A suspension lever in a robot's wheel arch needs an upper end stop, and the rubber buffer that does the stopping has to hang at the right height. This part fills the gap between the buffer and the chassis.

- Above: the flat underside of a welded steel bar, 6.35 mm thick, with an 8.5 mm through hole on the buffer's axis.
- Below: at full travel the lever's highest point is 40.8 mm under that face.
- The buffer is 25 mm in diameter and 8 mm high, with an M6 stud 6 mm long, and is replaced when worn.
- The stop brings up to 1,400 N, tilted by 4.5° from vertical.
- It needs to be found in position by the welder without measuring.
- Two per robot, 1,000 a year.

The length follows from the gap: 40.8 mm less the buffer's 8 mm gives 32.8 mm. The rest is a plain round post, turned in two set-ups from 15.875 mm S235 bar and left at bar diameter.

That diameter is ample. The tilted push has a sideways part of 1,400 x sin 4.5° = 110 N. At the end of buffer and post, 40.8 mm down, it bends the weld end by 4,500 N mm. The lever meets the buffer's rim on the side away from its pivot, which bends the post the other way by 1,400 x 12.5 = 17,500 N mm. That leaves 13,000 N mm, or 33 MPa on a 393 mm³ section, and about 40 MPa with the direct compression. The threaded end bears more, as the sideways part acts only 8 mm below it and takes off just 900 N mm: 16,600 N mm is 43 MPa on the 385 mm³ left round the thread, and about 51 MPa with the compression. Low-carbon steel also welds without preheating.

A pilot, 8 mm in diameter and 2 mm long with a small chamfer, drops into a hole in the bar and centres the post while it is welded round its foot. The free end has an M6 thread, so a worn buffer unscrews by hand. The thread is 21 mm deep, much more than the stud uses, and the end's rim is chamfered by 0.5 mm.

CAD program (build123d, mm):

```python
"""Buffer post. Hangs from the welded bar and holds the rubber buffer over the lever's tip.
Drawn upside down: the bar's underside is z = 0, and the threaded end points to +z."""

from math import cos, radians, tan
from build123d import *

FRAME_T = 2.28
SEAT_T = 6.35
FRAME_TOP = 184
POST_D = 15.875
POST_PILOT = (8, 2)
POST_THREAD = 21
WHEEL_D = 140
ARM_L = 225
PIVOT_Z = 112
ARM_TOP = 24
ARM_RISE = 4
LEVER_TIP = (16, 14)
BUFFER = (25, 8, 6)
AXLE_Z = WHEEL_D / 2
ARM_AXLE_Z = AXLE_Z - PIVOT_Z
LEVER_Z = ARM_AXLE_Z + ARM_TOP + BUFFER[1]
LEVER_RISE = ARM_RISE * (ARM_L + BUFFER[0] / 2) / (ARM_L - BUFFER[0] / 2)
SEAT_Z = FRAME_TOP - FRAME_T - SEAT_T
BUMP_Z = PIVOT_Z + (ARM_L + BUFFER[0] / 2) * tan(radians(LEVER_RISE)) + (LEVER_Z + LEVER_TIP[1]) / cos(radians(LEVER_RISE))
BUFFER_POST_L = SEAT_Z - BUMP_Z - BUFFER[1]
SUB = Mode.SUBTRACT


def plan(z=0):
    return Plane.XY.offset(z)


def discs(plane, points, d):
    with BuildSketch(plane) as sketch:
        with Locations(*points):
            Circle(d / 2)
    return sketch.sketch


def holes(plane, points, d, depth=10):
    """Round holes, depth to each side of the plane."""
    extrude(discs(plane, points, d), amount=depth, both=True, mode=SUB)


def turned(profile):
    """The half section (radius, z) of a round piece, to revolve about z."""
    with BuildSketch(Plane.XZ) as sketch:
        Polygon(*profile, align=None)
    return sketch.sketch


length = BUFFER_POST_L

r, pilot = POST_D / 2, POST_PILOT[0] / 2
with BuildPart() as bar:
    revolve(turned([(0, -POST_PILOT[1]), (pilot - 0.5, -POST_PILOT[1]), (pilot, 0.5 - POST_PILOT[1]), (pilot, 0), (r, 0), (r, length - 0.5), (r - 0.5, length), (0, length)]), Axis.Z)
    holes(plan(length), [(0, 0)], 6, POST_THREAD)
    holes(plan(length), [(0, 0)], 5, POST_THREAD + 3)

result = bar.part
```
